In a toy robot's base a 7 mm plastic shaft lies under an upper half bearing that is open below, and this piece must hold the shaft up so that its pinion stays in mesh. Measured from the shaft's axis and the middle of that bearing, a collar of 12 mm diameter and about 1 mm width sits 5.75 mm to the rear, and the teeth push down with 7 N at 19.5 mm. Two bosses with 2.1 mm pilot holes end 8.3 mm below the axis, 12.6 mm to each side and 2.6 mm to the rear. The shaft runs in a channel that is 18.1 mm wide level with the bosses' ends and narrows upward by 0.6° a side. Below the bosses there is room 31.8 mm wide, from 0.6 mm in front to 8.2 mm behind, down to 13.5 mm under the axis. The shaft turns slowly by hand; 100,000 a year.

The teeth overhang, so the load grows: 7 × 19.5 / 5.75 = 24 N on this cap, with the upper bearing as the fulcrum.

It is a plate 31.4 × 7.65 × 2.2 mm with a saddle standing on it under the collar. The saddle is bored to 12.2 mm, which gives 0.2 mm of play, and stops 0.5 mm below the axis, so the shaft simply lies in it. It is 17.9 mm wide at its foot and tapers as the channel does, which leaves 0.1 mm a side; the channel centres it, not the screws.

Two 2.9 mm holes take tapping screws. Beside the saddle the plate bends with 12 N × 3.65 mm = 44 N·mm, about 7 MPa. It bends most under the shaft, with 12 N × 12.6 mm = 151 N·mm; plate and saddle are 4.4 mm high together there, and the stress reaches about 16 MPa at the bottom of the bore. ABS yields near 40 MPa and is ample, and slow hand turning will not wear it much. The saddle is open at the top, so everything draws straight and the tool needs no slides.

The model, in build123d:

```python
"""Shaft cap."""

from functools import cache
from math import atan2, copysign, cos, radians, sin, tan
from build123d import *

AXES = {"x": Axis.X, "y": Axis.Y, "z": Axis.Z}
DRAFT = 0.6
PLAY = 0.2
THROUGH = 2.9
SPINE_X = 14.5
SPINE_HALF = 10.8
RAIL_LOW = 5
SHAFT_Z = 15.5
PINION_Y = 165
SHAFT_COLLAR_D = 12
PINION_COLLAR = PINION_Y - 3.25
SHAFT_CAP_Z, SHAFT_CAP_HALF, SHAFT_CAP_FRONT, SHAFT_CAP_SCREWS = RAIL_LOW + 2.2, 15.7, 155.6, [(SPINE_X + side * 12.6, 158.6) for side in (1, -1)]


def disc(u, v, d):
    return [(u, v, d / 2)]


def rect(u0, u1, v0, v1, r=0):
    return [(u0, v0, r), (u1, v0, r), (u1, v1, r), (u0, v1, r)]


def centred(long, wide, r=0):
    return rect(-long / 2, long / 2, -wide / 2, wide / 2, r)


def polar(radius, angle):
    return radius * cos(radians(angle)), radius * sin(radians(angle))


def placed(shape, u=0, v=0, angle=0):
    c, s = polar(1, angle)
    return [(u + c * p[0] - s * p[1], v + s * p[0] + c * p[1], *p[2:]) for p in shape]


def outline(shape, inset=0, least=0):
    """The face of a shape, set in by inset; outside corners of a radius under least are left sharp."""
    if len(shape) == 1:
        u, v, r = shape[0]
        return Face(Wire([Edge.make_circle(r - inset, Plane((u, v, 0)).rotated((0, 0, 37)))]))
    if sum(a[0] * b[1] - a[1] * b[0] for a, b in zip(shape, shape[1:] + shape[:1])) < 0:
        shape = shape[::-1]
    points, bends, edges = [Vector(*p[:2]) for p in shape], [], []
    for k, corner in enumerate(points):
        come, go = (corner - points[k - 1]).normalized(), (points[(k + 1) % len(points)] - corner).normalized()
        turn, inward = atan2(come.cross(go).Z, come.dot(go)), Vector(0, 0, 1).cross(come + go).normalized()
        r = shape[k][2] if len(shape[k]) > 2 else 0
        r = (r - inset if r - inset > least + 0.1 else 0) if turn > 0 else r and r + inset
        corner, run = corner + inward * (inset / cos(turn / 2)), r * tan(abs(turn) / 2)
        bends.append((corner - come * run, corner + inward * copysign(r / cos(turn / 2) - r, turn), corner + go * run))
    for k, (start, middle, end) in enumerate(bends):
        if (start - bends[k - 1][2]).length > 1e-5:
            edges.append(Edge.make_line(bends[k - 1][2], start))
        if (end - start).length > 1e-5:
            edges.append(Edge.make_three_point_arc(start, middle, end))
    return Face(Wire(edges))


def sketch(face, axis, at, way=1):
    """The face laid square to an axis at that level, looking along it (way 1) or against it."""
    face = {"x": Plane.YZ.offset(at), "y": Plane.XZ.offset(-at), "z": Plane.XY.offset(at)}[axis] * face
    return face if face.normal_at().dot(AXES[axis].direction) * way > 0 else -face


def drafted(shape, axis, a, b, angle, inset):
    """The shape extruded from level a to level b, its sides leaning in by the angle."""
    face = sketch(outline(shape, inset, abs(b - a) * tan(radians(angle))), axis, a, copysign(1, b - a))
    solid = Solid.extrude(face, AXES[axis].direction * (b - a))
    sides = [f for f in solid.faces() if abs(f.normal_at().dot(AXES[axis].direction)) < 0.5]
    return solid.draft(sides, Plane(face), angle) if angle else solid


def prism(shape, axis, a, b, draft=DRAFT, inset=0, bevel=0):
    """The shape from level a to level b, narrowing by the draft, its far edge bevelled."""
    neck = b - copysign(bevel, b - a)
    solid = drafted(shape, axis, a, neck, draft, inset)
    return solid.fuse(drafted(shape, axis, neck, b, 45, inset + abs(neck - a) * tan(radians(draft)))) if bevel else solid


def pad(shapes, axis, a, b, within=None, mode=Mode.ADD, **how):
    """Extrudes a shape, or a list of shapes; within trims them to another solid."""
    solids = [prism(shape, axis, a, b, **how) for shape in (shapes if isinstance(shapes[0], list) else [shapes])]
    add([s for solid in solids for s in (solid & within if within else solid).solids()], mode=mode)


def peg(places, d, axis, a, b, mode=Mode.ADD, **how):
    """Plain round seats, without draft."""
    pad([disc(u, v, d) for u, v in places], axis, a, b, draft=0, mode=mode, **how)


def hole(places, d, axis, a, b):
    peg(places, d, axis, a, b, Mode.SUBTRACT)


@cache
def make_shaft_cap():
    """The lower half bearing next to the pinion, which holds it up in mesh. The channel centres its saddle.
    Drawn in its place in the robot: the shaft's axis runs along y at x = 14.5, z = 15.5, the middle of the upper bearing is at y = 156, and the rear is toward +y."""
    with BuildPart() as part:
        pad(rect(SPINE_X - SHAFT_CAP_HALF, SPINE_X + SHAFT_CAP_HALF, SHAFT_CAP_FRONT, PINION_COLLAR + 1.5, 1), "z", SHAFT_CAP_Z, RAIL_LOW)
        pad(placed(centred(2 * SPINE_HALF - 3.7, 2.2), SPINE_X, PINION_COLLAR), "z", SHAFT_CAP_Z, SHAFT_Z - 0.5, bevel=0.4)
        hole([(SPINE_X, SHAFT_Z)], SHAFT_COLLAR_D + PLAY, "y", PINION_COLLAR - 2, PINION_COLLAR + 2)
        hole(SHAFT_CAP_SCREWS, THROUGH, "z", RAIL_LOW, SHAFT_CAP_Z)
    return part.part


result = make_shaft_cap()
```
